Thirteen slim posts stand upright through an aluminium bar, each with a wire clamp's fixed jaw on top. This part ties their feet together below the bar and sets the height of each jaw.

Datum: the line of the post axes, at the bar's underside, in the middle of the row.
- Posts: 5 mm, at 55 mm pitch. Their feet have an M5 thread from 21 to 31 mm below the bar.
- Each jaw must be adjustable by 2 mm up and down.
- Two spacers, 25 mm high, hang under the bar at x ±339 to ±351. Each has an M5 screw through it at x ±345, 4.5 mm in front of the line.
- The bar guides the posts sideways, and a screw there locks each one once it is set.
- The bar swings. Its axis is 15 mm above the datum and 11 mm in front; nothing may reach further than 57 mm from it.

150 a year.

Since the bar guides and locks the posts, the plate only holds them while their heights are set. Thin stock is enough: 4 mm S235, cut from plate, with the thirteen M5 threads tapped in a jig so that they match the bar's holes.

Four millimetres gives five turns of M5. Lying 25 to 29 mm below the bar, the plate leaves 4 mm of thread above and 2 mm below, which covers the adjustment. Steel keeps the short threads sound when posts are turned again.

The plate is 704 mm long and reaches past both spacers. It is 60 mm deep at its ends and 36 mm between them, where the front edge is set back. Its furthest corner passes 54 mm from the swing axis.

It is limp over 690 mm and sags by the better part of a millimetre under its own weight. Heights must therefore be set with the posts in the bar, then locked.

The model, in build123d:

```python
"""Post plate. The posts are screwed into it.

It is drawn in the machine's sizes, where the brief's datum lies at x 0, y 292, z 836. The finished piece has its origin in the middle of
its underside, 12 in front of that datum and 29 below it.
"""

import functools
from typing import NamedTuple
from build123d import *

RIGHT = (1, 0, 0)
BACK = (0, 1, 0)
UP = (0, 0, 1)
DOWN = (0, 0, -1)


def pm(half, centre=0):
    return (centre - half, centre + half)


def mid(span):
    return (span[0] + span[1]) / 2


def size(span):
    return span[1] - span[0]


def row(count, pitch, centre=0):
    return [centre + (k - (count - 1) / 2) * pitch for k in range(count)]


def grid(*axes):
    """Every point with one value from each axis; an axis is a number or a list of them."""
    points = [()]
    for values in axes:
        points = [(*p, v) for p in points for v in (values if isinstance(values, (list, tuple)) else [values])]
    return points


def facing(at, way, x_way=None):
    """The place whose z axis points along way."""
    return Location(Plane(origin=at, x_dir=x_way or (BACK if way[0] else RIGHT), z_dir=way))


class Screws(NamedTuple):
    """A screw pattern. at: where each thread begins; way: toward the head; grip: what is clamped; sink: counterbore depth."""

    standard: str
    d: float
    length: float
    grip: float
    way: tuple
    at: list
    sink: float = 0


CAP = "ISO4762"
GRUB = "ISO4026"
PITCH = {3: 0.5, 4: 0.7, 5: 0.8, 6: 1, 8: 1.25, 10: 1.5, 16: 2}
CLEARANCE = {3: 3.4, 4: 4.5, 5: 5.5, 6: 6.6, 8: 9, 10: 11}
COUNTERBORE = {3: 6.5, 4: 8, 5: 10, 6: 11, 8: 15, 10: 18}
SPINDLES = 12
SPINDLE_PITCH = 55
FINGER_XS = row(SPINDLES + 1, SPINDLE_PITCH)
SWING_AXIS = (281, 851)
CLAMP_BAR_Y = (258, 300)
CLAMP_BAR_Z = pm(15, SWING_AXIS[1])
ANVIL_D = 5
ANVIL_AT = 292
POST_PLATE_X, POST_PLATE_Y, POST_PLATE_Z = pm(352), (250, 310), (807, 811)
POST_PLATE_BAY_X, POST_PLATE_BAY_EDGE = (248, 276), 274  # between its ears the plate's front edge is set back
POST_SPACER_X, POST_SPACER_Y = (339, 351), (275, CLAMP_BAR_Y[1])
POST_PLATE_SCREWS = Screws(CAP, 5, 40, CLAMP_BAR_Z[0] - POST_PLATE_Z[0], DOWN, grid(pm(mid(POST_SPACER_X)), mid(POST_SPACER_Y), CLAMP_BAR_Z[0]))
CUT = Mode.SUBTRACT
WAY = {"x": RIGHT, "y": BACK, "z": UP}


def section_plane(axis, at):
    return {"x": Plane.YZ.offset(at), "y": Plane.XZ.offset(-at), "z": Plane.XY.offset(at)}[axis]


def prism(axis, span, corners, mode=Mode.ADD):
    """An outline of corners (u, v) or (u, v, radius), extruded."""
    with BuildSketch(section_plane(axis, span[0])) as section:
        Polygon(*[c[:2] for c in corners], align=None)
        for u, v, radius in (c for c in corners if len(c) == 3):
            fillet(section.vertices().sort_by_distance((u, v, 0))[0], radius)
    extrude(section.sketch, size(span), WAY[axis], mode=mode)


def boss(axis, span, d, at=(0, 0), mode=Mode.ADD):
    with BuildSketch(section_plane(axis, span[0])) as section, Locations(*(at if isinstance(at, list) else [at])):
        Circle(d / 2)
    extrude(section.sketch, size(span), WAY[axis], mode=mode)


def bore(axis, span, d, at=(0, 0)):
    boss(axis, span, d, at, CUT)


@functools.cache
def screw_hole(standard, d, length, grip, sink):
    """Counterbore, clearance hole, thread two pitches past the tip, and the tap drill two pitches further."""
    tapped_to = grip - length - 2 * PITCH[d]
    with BuildPart() as hole:
        if standard == GRUB:
            boss("z", (-length - 1, sink), d)
        else:
            boss("z", (tapped_to, 0), d)
            boss("z", (tapped_to - 2 * PITCH[d], tapped_to), round(d - PITCH[d], 1))
            boss("z", (0, grip), CLEARANCE[d])
            if sink:
                boss("z", (grip, grip + sink), COUNTERBORE[d])
    return hole.part


def holes(*patterns, frame=Location()):
    """What a piece has of each screw pattern: clearance where it is clamped, thread where it takes the screw."""
    for screws in patterns:
        hole = screw_hole(*screws[:4], screws.sink)
        with Locations(*[frame * facing(at, screws.way) for at in screws.at]):
            add(hole, mode=CUT)


def thread(axis, span, d, at=(0, 0), pitch=None, male=False):
    return [
        {"male": male, "d": d, "pitch": pitch or PITCH[d], **{end: section_plane(axis, s).from_local_coords(p) for end, s in zip(("from", "to"), span)}}
        for p in (at if isinstance(at, list) else [at])
    ]


def tapped(axis, span, d, at=(0, 0), pitch=None):
    bore(axis, span, d, at)
    return thread(axis, span, d, at, pitch)


def done(builder, threads=(), datum=Vector()):
    """A piece that stands around its own origin, with its threads."""
    piece = builder.part
    piece.datum = datum
    piece.threads = [{**t, "from": tuple(t["from"] - datum), "to": tuple(t["to"] - datum)} for t in threads]
    return piece


def centred(builder, threads=()):
    """A piece drawn from the machine's sizes gets its origin in the middle of its underside; datum is where that lies in the machine."""
    box = builder.part.bounding_box()
    datum = Vector(round(box.center().X, 1), round(box.center().Y, 1), round(box.min.Z, 1))
    with BuildPart() as piece, Locations(-datum):
        add(builder.part)
    return done(piece, threads, datum)


(front, rear), (inner, outer), end = POST_PLATE_Y, POST_PLATE_BAY_X, POST_PLATE_X[1]
half = [(inner, POST_PLATE_BAY_EDGE, 5), (outer, front, 5), (end, front, 3), (end, rear, 3)]
with BuildPart() as p:
    prism("z", POST_PLATE_Z, half + [(-x, *rest) for x, *rest in half[::-1]])
    threads = tapped("z", POST_PLATE_Z[::-1], ANVIL_D, grid(FINGER_XS, ANVIL_AT))
    holes(POST_PLATE_SCREWS)

result = centred(p, threads)
```
